Needed: a captive cover for two optical ports in the side of a field instrument, 8,000 a year.

- Datum: centre of a round-ended opening, 54.5 x 19.5 mm, in the plane of its outer rim. Its walls close in by 1 degree toward a floor 5.2 mm behind the rim. The rim's face is 2.2 mm wide and stands 1.5 mm proud of the instrument's wall.
- Two port noses, 4.4 mm across, stand on the long centreline at +10.4 and -8.6 mm. Their ends lie 1.4 mm behind the rim plane, and each springs from an 11 mm flange 4.2 mm behind that plane.
- At -22.1 mm on the same line, a 3 mm hole passes through the floor, which is 1.8 mm thick and open behind.
- Closed, it lies flush with the rim, apart from a grip.
- It must keep dust off both ports, open with one finger, clear both plugs and never come loose.
- Outdoors, -10 to +50 °C.

One soft moulding can be lid, plugs and hinge, so I choose TPU, injection moulded. It flexes repeatedly and stays tough outdoors.

The plate is 53.9 x 18.9 x 1.5 mm, leaving 0.3 mm round the edge at the rim plane. Behind it, two cups 6.8 mm across slip over the port noses. Their bores are 4.2 mm on 4.4 mm noses, so they grip and cover each port by themselves, and they stop 0.2 mm short of the flanges.

At the far end a post reaches the floor and continues as a 3 mm neck, 1.9 mm long for the 1.8 mm floor. A tapered barb, 4 mm at its shoulder, is pushed through the hole and holds behind it. The plate curls between this post and the nearer cup, so the flap swings clear of both plugs and stays attached.

A finger tab, 8.5 x 7.4 mm, stands 1.2 mm proud on the lower edge near the free end and overlaps the rim. A tab that reached only 2.2 mm past the opening's edge, as far as the rim's face does, would lie flat on the rim and leave nothing to lift it by. This one reaches 5.2 mm, so its end stands 3 mm past the rim and 1.5 mm off the wall, where a fingertip can catch it.

CAD program (OpenSCAD, mm):

```openscad
/*
Port flap.

The brief's datum lies at x = -67.5, y = -57.4, z = 54.
-X points out of the instrument, +Y along the centreline toward the free end, +Z up.
*/

$fn = 96;

HALF_W = 66;
DRAFT = 1;
PORT_Z = 54;
FLAP_Y = -57.4;
FLAP = [54.5, 19.5];
FLAP_T = 1.5;
PORTS = [-47, -66];
FLAP_STUD = -79.5;
PORT_FLOOR = 62.3;
PORT_SEAT = 60.5;
PORT_FLANGE = [11, 1];
PORT_NOSE = [4.4, 2.8];

FLAP_FACE = -HALF_W - FLAP_T;

nose = -PORT_FLOOR - PORT_FLANGE[1];

eps = 0.01;

// round boss that narrows by taper degrees a side
module drafted(r, h, taper) {
    cylinder(h = h, r1 = r, r2 = r - h * tan(taper));
}

module flap() {
    translate([FLAP_FACE, FLAP_Y, PORT_Z])
        rotate([0, 90, 0])
            hull()
                for (s = [-1, 1])
                    translate([0, s * (FLAP[0] - FLAP[1]) / 2, 0])
                        drafted((FLAP[1] - 0.6) / 2, FLAP_T, 3);
}

// finger tab; its end stands 3 mm past the rim, free to be lifted
module tab() {
    size = [7.4, 8.5];
    r = 0.8;
    translate([FLAP_FACE, -42.5, PORT_Z - FLAP[1] / 2 - 1.5])
        rotate([0, -90, 0])
            hull()
                for (sx = [-1, 1], sy = [-1, 1])
                    translate([sx * (size[0] / 2 - r), sy * (size[1] / 2 - r), 0])
                        drafted(r, 1.2, 3);
}

// cups grip the ports' noses
module cups() {
    for (y = PORTS)
        translate([-HALF_W, y, PORT_Z])
            rotate([0, 90, 0])
                drafted((PORT_NOSE[0] + 2.4) / 2, nose - 0.2 + HALF_W, 3);
}

module bores() {
    for (y = PORTS)
        translate([nose - PORT_NOSE[1] - 0.1, y, PORT_Z])
            rotate([0, 90, 0])
                cylinder(h = PORT_NOSE[1] + 0.1, d = PORT_NOSE[0] - 0.2);
}

// barbed tether
module stud() {
    translate([-HALF_W, FLAP_STUD, PORT_Z])
        rotate([0, 90, 0])
            drafted(4.6 / 2, HALF_W - PORT_FLOOR, DRAFT);
}

module neck() {
    translate([-PORT_FLOOR - eps, FLAP_STUD, PORT_Z])
        rotate([0, 90, 0])
            cylinder(h = PORT_FLOOR - PORT_SEAT + 0.1 + 2 * eps, d = 3);
}

module barb() {
    translate([-PORT_SEAT + 0.1, FLAP_STUD, PORT_Z])
        rotate([0, 90, 0])
            drafted(4 / 2, 2.5, 20);
}

union() {
    difference() {
        union() {
            flap();
            tab();
            cups();
        }
        bores();
    }
    stud();
    neck();
    barb();
}
```
